Closing one side of an oil-filled gear case, this piece also carries one bearing of the output hub and keeps the oil in and splashes out; 240 are made a year. Along the output axis from the case's middle plane, the case has a 72 mm bore with its face at 34 mm and six M4 threads on an 80 mm circle, the hub's shoulder stands at 19 mm, followed by a 25 × 47 × 12 mm ball bearing, a 0.3 mm shim that sets the gears' play and a 25 × 40 × 7 mm lip seal, and a 60 mm pulley drum turns beyond 43.5 mm. The bearing brings 2.2 kN of radial load in running and 3.7 kN in an emergency stop, when the gears also push it outward with up to 1.4 kN.

Everything here is round about one axis, so the cover is turned from 6061-T6, with spigot and bearing seat cut in one chucking. That keeps the hub true to the case.

A 14 mm spigot, 0.04 mm under the case's bore, passes the bearing's load straight into the case. Even in a stop the seat sees only 3,700 / (47 × 11) = 7 MPa. The six M4 screws take only the outward push, 1,400 / 6 = 230 N each, and a 3 mm flange is enough.

The bearing bore ends at a shoulder 31.3 mm from the middle, which is the hub's shoulder plus the bearing's width and the shim. Beyond it the seal has its own 40 mm seat in a boss that ends at 39.5 mm, 4 mm short of the drum.

An O-ring of 1.5 mm cord lies in a groove on the spigot. The groove's 69.6 mm root leaves 1.2 mm to the bore and squeezes the cord by a fifth. The outside is painted.

The model, in CadQuery:

```python
"""Side cover."""

import cadquery as cq

SLIP = 0.04
LEAD_IN = 0.5
CLEAR = {2: 2.2, 2.5: 2.7, 3: 3.4, 4: 4.5, 5: 5.5, 6: 6.6}
BEARINGS = {"6000": (10, 26, 8), "6002": (15, 32, 9), "6005": (25, 47, 12), "6203": (17, 40, 12), "7203": (17, 40, 12)}
PAD_X = 34
SIDE_BORE = 72
COVER_D, COVER_T, COVER_BOSS_D, COVER_OUT, COVER_PCD = 88, 3, 50, 39.5, 80
HUB_SHIM_T = 0.3
HUB_SHOULDER = 19
HUB_SEAL_D = 40
HUB_SEAL_Z = 32.5
ORING_Z = 31
ORING_GROOVE_W = 2
ORING_ROOT_D = 69.6


def stepped(start, steps, bore=False, edge=LEAD_IN):
    """The (r, z) line of a shaft or bore from steps of (diameter, where it ends), with every outer edge chamfered."""
    line, way = [], -1 if bore else 1
    for k, (d, end) in enumerate(steps):
        r = d / 2
        low, high = (edge if not 0 <= j < len(steps) else min(edge, way * (r - steps[j][0] / 2)) for j in (k - 1, k + 1))
        line += [(r - way * low, start), (r, start + low)] if low > 0 else [(r, start)]
        line += [(r, end - high), (r - way * high, end)] if high > 0 else [(r, end)]
        start = end
    return [p for p, q in zip(line, [None, *line]) if q is None or abs(p[0] - q[0]) + abs(p[1] - q[1]) > 1e-6]


COVER_IN = HUB_SHOULDER + 1
COVER_OUTSIDE = stepped(COVER_IN, [(SIDE_BORE - SLIP, PAD_X), (COVER_D, PAD_X + COVER_T), (COVER_BOSS_D, COVER_OUT)])
COVER_BORE = stepped(COVER_IN, [(BEARINGS["6005"][1], HUB_SHOULDER + BEARINGS["6005"][2] + HUB_SHIM_T), (37, HUB_SEAL_Z), (HUB_SEAL_D, COVER_OUT)], bore=True)

cover = (
    cq.Workplane("XZ")
    .polyline(COVER_OUTSIDE + COVER_BORE[::-1])
    .close()
    .revolve(360, (0, 0), (0, 1))
)

oring_groove = (
    cq.Workplane("XY")
    .workplane(offset=ORING_Z - ORING_GROOVE_W / 2)
    .circle(SIDE_BORE / 2)
    .circle(ORING_ROOT_D / 2)
    .extrude(ORING_GROOVE_W)
)

screw_holes = (
    cq.Workplane("XY")
    .workplane(offset=PAD_X)
    .polarArray(COVER_PCD / 2, 30, 360, 6)
    .circle(CLEAR[4] / 2)
    .extrude(COVER_T)
)

result = cover.cut(oring_groove).cut(screw_holes)
```
